A child's card remote takes one CR2025 coin cell (20 x 2.5). The cell must be out of reach without a tool, yet easy for a parent to change. Design its carrier. Datum: the middle of the remote's back; z toward the keys.

- Slot in the case's lower end (y -43): 24.6 wide, z 1.65 to 5.2, with stops at y -16.5. On one side it widens to x 16.6, as far in as y -38.9.
- Screw: 2 mm thread with a 1.5 neck 3 long, into the case at x 14.3, z 3.4. It must stay with the carrier.
- Circuit board at z 5.3, which the cell's upper face touches; cell centre at y -29.
- A spring clip, 6 wide, enters from the inner end and presses the cell up. Unloaded, its tip hangs below the cell.
- No edge to pull on from outside.
- 100,000 a year.

Safety settles the shape: the tray lies flush in its slot and has no grip. As the screw is undone, it has to draw the tray out. An ear 2 thick carries the screw in a slot 1.7 high, open at the ear's outer end, with lips 1.3 apart over its last 0.5. The 1.5 neck snaps in sideways before the tray goes into the case; each lip gives way by 0.1. Then the neck turns freely and the screw stays with the tray. A plain 1.7 hole won't do, because the thread has to cut its way through it: after 1 mm of undoing, the thread meets that groove with 5 mm still in the case, and can wind on out through the ear, so the tray stays in and the screw comes loose.

The slot alone isn't enough: at its open side the thread's end would run in by a third of its pitch, bite into the edge and wind out again. So the tray depends on two changes next to it. The screw's designer is asked to make the last 0.8 of the neck a plain collar 2.4 across, which leaves 2.2 of neck for the ear. The case's designer is asked to make the screw's hole 2.6 across for its first 1.1, to take the collar. The collar bears on the ear with 0.35 above and below the slot and can't wind in, so it pushes the tray out and one screwdriver does it all.

The tray is 24.4 wide and 3.35 thick, with 0.1 of play all round. Its pocket is 20.3 across with the floor at z 2.8. The cell then stands 0.2 above the tray and meets the board.

A channel 7 wide runs in from the nose and breaks through the pocket's floor, so the clip reaches the cell. At the nose its roof ramps up by 0.8 to lead the clip's tip under the cell. It's moulded in ABS, with one slide for the ear's slot.

The part in CadQuery (millimetres):

```python
"""Cell tray."""

import math
import cadquery as cq

SIDE = "YZ"  # sketches in y and z, heights along x
FRONT = "XZ"  # sketches in x and z, heights toward the front
PIN_DRAFT = 0.6
REMOTE = (40, 86, 7)
REMOTE_BOARD_Z = 5.3
COIN_Y, TRAY, TRAY_Z = -29, (24.4, 12.4), (1.75, 5.1)  # tray: width, reach beyond the cell's centre; underside, top
TRAY_EAR, TRAY_SCREW = (16.5, -40.9, -38.9), (14.3, 3.4)  # ear: reach, from, to; the captive screw that locks it
TRAY_SLOT = (1.7, 1.3, 0.5)  # in the ear, for the screw's 1.5 neck: height; the lips' gap and length
TRAY_RAMP = 0.8
CLIP_WIDTH = 6
COIN = (20, 2.5)


def lean(depth, draft):
    return depth * math.tan(math.radians(draft))


def post(u, v, d, tip, root, draft=PIN_DRAFT):
    """A boss, or the core pin of a hole: d across at height tip, thicker toward root."""
    rows = [(0, tip), (d / 2, tip), (d / 2 + lean(abs(root - tip), draft), root), (0, root)]
    return cq.Workplane("XZ", origin=(u, v, 0)).polyline(rows).close().revolve(360, (0, 0, 0), (0, 1, 0))


def clip_channel():
    """Under the tray. Its roof ramps up at the tray's nose, which leads the clip in."""
    start, nose, roof = COIN_Y - 5, COIN_Y + TRAY[1], REMOTE_BOARD_Z - COIN[1] + 0.3
    rows = [(start, 0), (nose + 1, 0), (nose + 1, roof + TRAY_RAMP), (nose, roof + TRAY_RAMP), (nose - 2 * TRAY_RAMP, roof), (start, roof)]
    return cq.Workplane(SIDE).polyline(rows).close().extrude(CLIP_WIDTH / 2 + 0.5, both=True)


def ear_slot():
    """Open at the ear's outer end, where the screw's neck snaps in past two lips. The thread never cuts the ear."""
    (x, z), (height, gap, lip), (end, front, rear) = TRAY_SCREW, TRAY_SLOT, TRAY_EAR
    half, lips = height / 2, end - lip
    rows = [(x - half, z - half), (lips, z - half), (lips, z - gap / 2), (end + 1, z - gap / 2),
            (end + 1, z + gap / 2), (lips, z + gap / 2), (lips, z + half), (x - half, z + half)]
    return (
        cq.Workplane(FRONT, origin=(0, rear + 1, 0))
        .polyline(rows).close()
        .extrude(rear - front + 2)
        .edges("|Y and <X").fillet(0.6)
    )


def make_tray():
    """Carries the coin cell. It lies flush and has no grip: only its captive screw, whose collar pushes on the ear as it is undone, draws it out."""
    (width, reach), (low, high), (ear, ear_front, ear_rear) = TRAY, TRAY_Z, TRAY_EAR
    half, face = width / 2, -REMOTE[1] / 2 + 0.1
    return (
        cq.Workplane("XY", origin=(0, 0, low))
        .polyline([(-half, face), (half, face), (half, ear_front), (ear, ear_front), (ear, ear_rear),
                   (half, ear_rear), (half, COIN_Y + reach), (-half, COIN_Y + reach)])
        .close()
        .extrude(high - low)
        .edges("|Z and >Y").fillet(1.5)
        .cut(post(0, COIN_Y, COIN[0] + 0.3, REMOTE_BOARD_Z - COIN[1], high + 1))
        .cut(clip_channel())
        .cut(ear_slot())
    )


result = make_tray()
```
